An anode tube hangs on the axis of a plating head, with a temperature probe inside it. This part carries both and brings the current in. Datum: the head's lower face, up positive, mm.

- The head is 32.3 thick, with an 8.1 hole. At its lower face an O-ring for an 8 mm shaft lies in a 10.4 recess, 2 deep.
- Above the head, an M8 thin nut on a spring washer holds the part. A second M8 nut clamps a circuit board, from 37 to 38.6, as the current contact. The ceiling is at 50.5.
- Anode: platinised titanium tube, 13 outside, 0.5 wall, its top edge at −4. One M3 × 4 screw holds it, 5 below that edge, so it can be changed with the head closed.
- Probe: 4 mm across, put in from above, tip first, and potted into this part. Its upper end lies at 35, and its leads go on up and out at the top.
- Below the head, 24 across is free.
- 0.6 A, in gold bath at 55 °C; nothing may dissolve.
- 150 a year.

The part works at anode potential in the bath, where stainless steel could dissolve. Titanium grade 2 covers itself with a stable oxide and still conducts to the anode through the clamped joint. At 150 a year it is turned from bar.

An 8 mm shank passes the head and ends at 44 mm, above the second nut and below the ceiling. Under the head a 16 mm collar, 4 mm thick, covers the O-ring's recess and takes the nuts' pull. Two flats 13 mm apart let a spanner hold it while they are tightened.

Below the collar a seat of 11.94 mm, 10 mm long, slips into the 12 mm tube, and the collar stops the tube's edge at −4. One M3 cross hole takes its screw. The bore is 4.1 mm for the probe, which leaves 3.9 mm of wall for thread. An M3 × 4 screw uses 3.5 mm of it and stays off the probe.

The model, in build123d:

```python
"""Anode stem. The anode slips on from below and takes one screw, so it is changed with the head shut.

The head's lower face, the brief's datum, lies at z = 245 (SPIGOT_Z) here.
"""

import math
from build123d import *

LOW = (Align.CENTER, Align.CENTER, Align.MIN)
EDGE = 0.5  # broken edges and lead-ins
SPIGOT_Z = 245
ANODE_D, ANODE_T, ANODE_Z, ANODE_L = 13, 0.5, 140, 101
ANODE_TURN = -90
STEM_SEAT_L = 10
STEM_COLLAR_D = 16
STEM_FLATS = 13
STEM_D = 8
STEM_TOP = 289
STEM_BORE = 4.1


def polar(r, angle):
    return r * math.cos(math.radians(angle)), r * math.sin(math.radians(angle))


def radial(angle, r, z):
    """A place at that radius and height whose z points outward and whose y points up."""
    return Plane(origin=(*polar(r, angle), z), x_dir=(*polar(1, angle + 90), 0), z_dir=(*polar(1, angle), 0)).location


def outline(points, plane=Plane.XZ):
    """A closed sketch; a third number rounds that corner or, if negative, chamfers it."""
    with BuildSketch(plane) as shape:
        Polygon(*[p[:2] for p in points], align=None)
        for a, b, size in (p for p in points if len(p) == 3):
            corner = shape.vertices().sort_by_distance((a, b, 0))[0]
            if size > 0:
                fillet(corner, size)
            else:
                chamfer(corner, -size)
    return shape.sketch


ANODE_TOP = ANODE_Z + ANODE_L
STEM_SEAT_R, ANODE_SCREW_Z = ANODE_D / 2 - ANODE_T - 0.03, ANODE_TOP - STEM_SEAT_L / 2
STEM_SECTION = [(STEM_BORE / 2, STEM_TOP), (STEM_D / 2, STEM_TOP, -0.8), (STEM_D / 2, SPIGOT_Z), (STEM_COLLAR_D / 2, SPIGOT_Z, -0.3), (STEM_COLLAR_D / 2, ANODE_TOP, -0.3),
                (STEM_SEAT_R, ANODE_TOP), (STEM_SEAT_R, ANODE_TOP - STEM_SEAT_L, -EDGE), (STEM_BORE / 2, ANODE_TOP - STEM_SEAT_L)]

with BuildPart() as stem:
    revolve(outline(STEM_SECTION), Axis.Z)
    Box(2 * STEM_COLLAR_D, STEM_FLATS, STEM_TOP, align=LOW, mode=Mode.INTERSECT)  # for a spanner
    with Locations(radial(ANODE_TURN + 180, STEM_SEAT_R, ANODE_SCREW_Z)):
        Hole(1.5, STEM_SEAT_R)  # M3

result = stem.part
```
